A flat belt 20 mm wide takes the power of a 1.5 kW motor to a 140 mm pulley that must turn at 1,500 rpm when the motor runs at 1,750; this part drives the belt. The motor's shaft is 24 mm across and 50 mm long, with an 8 x 7 x 32 mm key, and has a shoulder 4 mm from the motor's flange. The belt's middle runs 36 mm from that flange, a fixed wall stands at 52 mm, and the part enters its housing through a round-ended opening 132 mm wide. Peak torque is 19 N m. Belt dust is unwelcome, because clean air is near, and the belt must track by itself. One hundred are made a year.

The speeds fix the diameter: 140 x 1,500 / 1,750 = 120 mm, which passes the 132 mm opening.

Side lips would keep the belt on but scrape dust off its edges. Instead the rim is crowned, 0.4 mm lower in radius at its edges than in the middle, so the belt centres itself. The rim is 26 mm wide, 3 mm more than the belt on each side.

A 50 mm hub runs back to the shaft's shoulder, which sets the belt line without measuring. It also gives room for an M6 set screw beside the rim, pressing on the key.

At 19 N m the key pushes with 19 / 0.012 = 1,580 N on about 24 x 3 mm, 22 N/mm², so 6061 aluminium is strong enough and keeps the overhung mass low. The pulley is turned from a sawn slice, the keyway is broached and the screw hole tapped.

The model, in CadQuery:

```python
"""Motor pulley. Zero is the belt's middle on the shaft's axis, 36 mm from the motor's flange; z points away from the motor."""

import cadquery as cq

PULLEY_CROWN = 0.4
BELT_WIDTH = 20
MOTOR_PULLEY_D = 120
MOTOR_SHAFT = (24, 50)
MOTOR_KEY = (8, 7, 32)

SHEAVE_FACE, SHEAVE_HUB_D, SHEAVE_HUB_Z, SHEAVE_SCREW_Z = BELT_WIDTH / 2 + 3, 50, -32, -18.5
SHEAVE_BORE, SHEAVE_KEYWAY = MOTOR_SHAFT[0] + 0.02, MOTOR_SHAFT[0] / 2 + 3.3
SHEAVE_CROWN = [
    (MOTOR_PULLEY_D / 2 - PULLEY_CROWN - 1, SHEAVE_FACE),
    *((MOTOR_PULLEY_D / 2 - PULLEY_CROWN * low, z) for low, z in ((1, SHEAVE_FACE - 1), (0, 4), (0, -4), (1, -SHEAVE_FACE))),
]

rim = (
    cq.Workplane("XZ")
    .polyline([(0, SHEAVE_FACE), *SHEAVE_CROWN, (0, -SHEAVE_FACE)])
    .close()
    .revolve(360, (0, 0, 0), (0, 1, 0))
)

hub_end = cq.Workplane("XY", origin=(0, 0, SHEAVE_HUB_Z))
hub = hub_end.circle(SHEAVE_HUB_D / 2).extrude(-SHEAVE_HUB_Z)
bore = hub_end.circle(SHEAVE_BORE / 2).extrude(SHEAVE_FACE - SHEAVE_HUB_Z)
keyway = hub_end.box(SHEAVE_KEYWAY, MOTOR_KEY[0], SHEAVE_FACE - SHEAVE_HUB_Z, centered=(False, True, False))
screw_hole = cq.Workplane("YZ").center(0, SHEAVE_SCREW_Z).circle(6 / 2).extrude(SHEAVE_HUB_D / 2)

result = rim.union(hub).cut(bore).cut(keyway).cut(screw_hole)
```
